Between a climber's printed gear case and its milled side plate a seal must keep grease in and splashed water out; 150 a year. Taking the large gear's axis as datum, the case's rim is a 5 mm band round two gears: outer radius 58.5 about (0, 0) and 48.5 about (127.1, -14.0), joined by straight tangents. Nine M4 screws at (-50, -36), (-53, 31), (0, 62), (62, 51), (129, 37.5), (169, 16), (152, -59), (72, -63.5) and (5, -62) pass through 12 mm ears with 7.5 mm studs, which stop the case 1.4 mm from the plate. There is no pressure, and the case comes off for service.

A printed rim isn't flat enough for a thin hard gasket, and nine M4 screws through nylon shouldn't have to squeeze one. Closed-cell foam seals with little force. I take 2 mm sheet of nitrile or neoprene, since grease swells EPDM. The studs stop it at 1.4 mm, a squeeze of 30 %, as long as the screws are held to 0.5 N·m. That is some 600 N each, or 22 MPa on a stud's 28 mm² round its 4.5 mm hole; the 2 N·m usual for M4 would put 88 MPa on it and crush the nylon.

The seal is one flat piece, cut to the rim's 5 mm band. At each screw it grows a 12 mm eye with a 7.5 mm hole, which slips over the stud. The nine studs then hold the soft ring in shape while it is glued to the case, and water can't creep in along a screw.

CAD program (FreeCAD, mm):

```python
"""Case gasket. Its eyes go over the studs under the case's ears. The large gear's axis lies at (210, 200)."""

import math
import FreeCAD as App
import Part
from FreeCAD import Vector

MODULE = 2
TEETH = (50, 19, 40)
DRUM_Y, DRUM_Z, TRAIN_SLANT, TRAIN_KNEE = 210, 200, -3.5, -6  # the line through the three gears' centres slopes by the slant, and bends by the knee at the middle one
TRAIN = [(DRUM_Y + s * math.cos(math.radians(TRAIN_SLANT)), DRUM_Z + s * math.sin(math.radians(TRAIN_SLANT))) for s in (0, MODULE * (TEETH[0] + TEETH[1]) / 2)]
TRAIN += [tuple(at + MODULE * (TEETH[1] + TEETH[2]) / 2 * share(math.radians(TRAIN_SLANT + TRAIN_KNEE)) for at, share in zip(TRAIN[1], (math.cos, math.sin)))]
DRUMS_SLANT = math.degrees(math.atan2(TRAIN[2][1] - DRUM_Z, TRAIN[2][0] - DRUM_Y))
CASE_GAP = 2.5
CASE_FLANGE = (-1, 4)
CASE_SCREWS = ((160, 164), (157, 231), (210, 262), (272, 251), (339, 237.5), (379, 216), (362, 141), (282, 136.5), (215, 138))
GASKET_T = 2


def sin(a):
    return math.sin(math.radians(a))


def cos(a):
    return math.cos(math.radians(a))


def gear_case_face(grow):
    """An arc round the first and the last gear, and the two lines that touch both."""
    large, small = (MODULE * (TEETH[k] + 2) / 2 + CASE_GAP + grow for k in (0, 2))
    angle = math.degrees(math.acos((large - small) / math.dist(TRAIN[0], TRAIN[2])))
    left, right = ([Vector(y + r * cos(DRUMS_SLANT + a), z + r * sin(DRUMS_SLANT + a), 0) for a in (angle, middle, -angle)] for (y, z), r, middle in ((TRAIN[0], large, 180), (TRAIN[2], small, 0)))
    return Part.Face(Part.Wire([
        Part.Arc(*left).toShape(),
        Part.LineSegment(left[2], right[2]).toShape(),
        Part.Arc(*right[::-1]).toShape(),
        Part.LineSegment(right[0], left[0]).toShape(),
    ]))


def case_flange(thickness):
    inner, outer = (gear_case_face(grow).extrude(Vector(0, 0, thickness)) for grow in CASE_FLANGE)
    return outer.cut(inner)


eyes = [Part.makeCylinder(12 / 2, GASKET_T, Vector(y, z, 0)) for y, z in CASE_SCREWS]
holes = [Part.makeCylinder(7.5 / 2, GASKET_T, Vector(y, z, 0)) for y, z in CASE_SCREWS]
gasket = case_flange(GASKET_T).multiFuse(eyes).removeSplitter()
gasket = gasket.cut(holes).removeSplitter()

result = gasket
Part.show(result)
```
